- Carries six cantilevered tines of a glass fork on a robot's wrist.
- Datum: wrist axis and the wrist's top face.
- Tines: at ±255, ±765 and ±1275 mm along the bar, pointing forward. Each root is 90 mm wide and 40 mm high, with a 0.5 mm shim below and a 9.53 mm clamp plate above. Four M8 screws at ±25 mm across, 75 mm ahead and 35 mm behind the axis, enter from below.
- Wrist: eight M10 screws with 16 mm heads on a 90 mm circle, put in from above, through a block inside the bar and the lower wall into the wrist; two 8 mm pins 90 mm apart; an 8 mm cable in a 25 mm tube through the middle.
- Sensor leads and the cable leave at the rear.
- Screwed to the rear, from the wrist axis, with plus to the right as seen from the front: a sensor box on M5 posts at -600, -60 and 600 mm; an amplifier with M5 screws at -306 and -174 mm; an earth lug with an M5 screw at 70 mm; a board on six M3 posts at 140, 220 and 300 mm, 17 mm above and below mid-height. The rest are at mid-height.
- Room: 82 mm upward, to the other fork's half.
- Load: 140 N m and 65 N from each tine.
- 30 a year.

The tines twist the bar more than they bend it, and any twist shows 4 m out at the tips. A closed box resists this best, so the bar is sawn from 6061-T6 box section, 215.9 x 63.5 x 6.35 mm and 2680 mm long.

Three tines put 420 N m into each half near the wrist. In an unbroken box the outer one would lean by about 1.8 mrad. The windows add about 0.9, which makes 2.7 mrad, 11 to 12 mm at the tip. Shims take that out for one load, with 0.3 mm more under the front screws than under the rear ones. The glass gives about 50 of each 140 N m, so an outer tip that is set level under glass stands about 4 mm higher without it.

The inside is 50.8 mm high and takes the 50 mm stack of shim, root and clamp. Windows of 98 x 50.8 mm, milled in the front wall, let the roots in with 4 mm at each side. They open the box there, and the roots don't close it again: they are clamped to the lower wall only, and touch neither the window's sides nor the upper wall. Over each 98 mm the upper and lower walls take the torque alone, and the bar twists about 3.7 times as much as a closed box.

The upper wall has 18 mm holes over the wrist's screws, so heads and key pass through. The pins have 9 mm holes in the lower wall, because the block inside locates them. They don't locate the bar, which can turn by 0.5 mm at 45 mm, or about 47 mm at the tip, so it must be squared to the block before the M10 screws are tightened. Rear holes of 22 mm pass the leads.

The part in FreeCAD (millimetres):

```python
"""Lower crossbar."""

import math
import FreeCAD as App
import Part
from FreeCAD import Vector

CLEAR = {3: 3.4, 4: 4.5, 5: 5.5, 6: 6.6, 8: 9, 10: 11, 12: 13.5, 16: 17.5}
SPOT = {8: 15, 10: 18, 12: 20, 16: 25}  # holes that let the screws' heads through
WRIST_GEAR_CIRCLE, WRIST_GEAR_N = 90, 8
BAR = (215.9, 63.5, 6.35)
BAR_L = 2680
TINE_XS = [(k - 2.5) * 510 for k in range(6)]
TINE_W = 90
TINE_SCREWS = [(x, y) for x in (-25, 25) for y in (-75, 35)]
TINE_WINDOW, WRIST_HOLE = (TINE_W + 8, BAR[1] - 2 * BAR[2], 3.5), 28
BOX_POST_XS = (-600, -60, 600)
LEAD_XS = (-440, 440)
BOARD_X = 220
AMPLIFIER_X = -240
FORK_EARTH_X = 70
BOARD_HOLES = [(x, y) for x in (-80, 0, 80) for y in (-17, 17)]
UP = Vector(0, 0, 1)
DOWN = Vector(0, 0, -1)
BACK = Vector(0, 1, 0)


def facing(way, level, spots):
    """Places on a face that looks along an axis; spots give the two other coordinates."""
    axis = [abs(v) for v in way].index(1)
    return [Vector(*s[:axis], level, *s[axis:]) for s in spots]


def circle(d, n, x=0, y=0):
    return [(x + d / 2 * math.cos(a), y + d / 2 * math.sin(a)) for a in (math.tau * (k + 0.5) / n for k in range(n))]


def bore(way, level, spots, d, depth):
    """Cylinders that go into a face from the given spots."""
    return [Part.makeCylinder(d / 2, depth, p, way * -1) for p in facing(way, level, spots)]


def window(x, y, z, w, h, depth, r):
    """Rounded opening centred on x and z, going back from y."""
    block = Part.makeBox(w, depth, h, Vector(x - w / 2, y, z - h / 2))
    return block.makeFillet(r, [e for e in block.Edges if e.BoundBox.YLength > depth / 2])


WRIST_SCREWS = circle(WRIST_GEAR_CIRCLE, WRIST_GEAR_N)
WRIST_DOWELS = [(-WRIST_GEAR_CIRCLE / 2, 0), (WRIST_GEAR_CIRCLE / 2, 0)]
AMPLIFIER_SCREWS = [(-66, 0), (66, 0)]

w, h, t = BAR


def back(spots, d):
    return bore(BACK, w / 2, [(x, h / 2 + z) for x, z in spots], d, t)


outside = Part.makeBox(BAR_L, w, h, Vector(-BAR_L / 2, -w / 2, 0))
inside = Part.makeBox(BAR_L + 20, w - 2 * t, h - 2 * t, Vector(-BAR_L / 2 - 10, -w / 2 + t, t))
bar = outside.cut(inside)

windows = [window(x, -w / 2, h / 2, *TINE_WINDOW[:2], t, TINE_WINDOW[2]) for x in TINE_XS]
bar = bar.cut(windows).removeSplitter()

holes = bore(DOWN, 0, [(x + u, v) for x in TINE_XS for u, v in TINE_SCREWS], CLEAR[8], t)
holes += bore(DOWN, 0, WRIST_SCREWS, CLEAR[10], t)
holes += bore(DOWN, 0, WRIST_DOWELS, CLEAR[8], t)
holes += bore(DOWN, 0, [(0, 0)], WRIST_HOLE, t)
holes += bore(UP, h, WRIST_SCREWS, SPOT[10], t)
holes += back([(x, 0) for x in (0, *LEAD_XS)], 22)
holes += back([(x, 0) for x in (*BOX_POST_XS, FORK_EARTH_X)], 5)
holes += back([(BOARD_X + x, y) for x, y in BOARD_HOLES], 3)
holes += back([(AMPLIFIER_X + x, y) for x, y in AMPLIFIER_SCREWS], 5)
bar = bar.cut(holes).removeSplitter()

result = bar
Part.show(result)
```
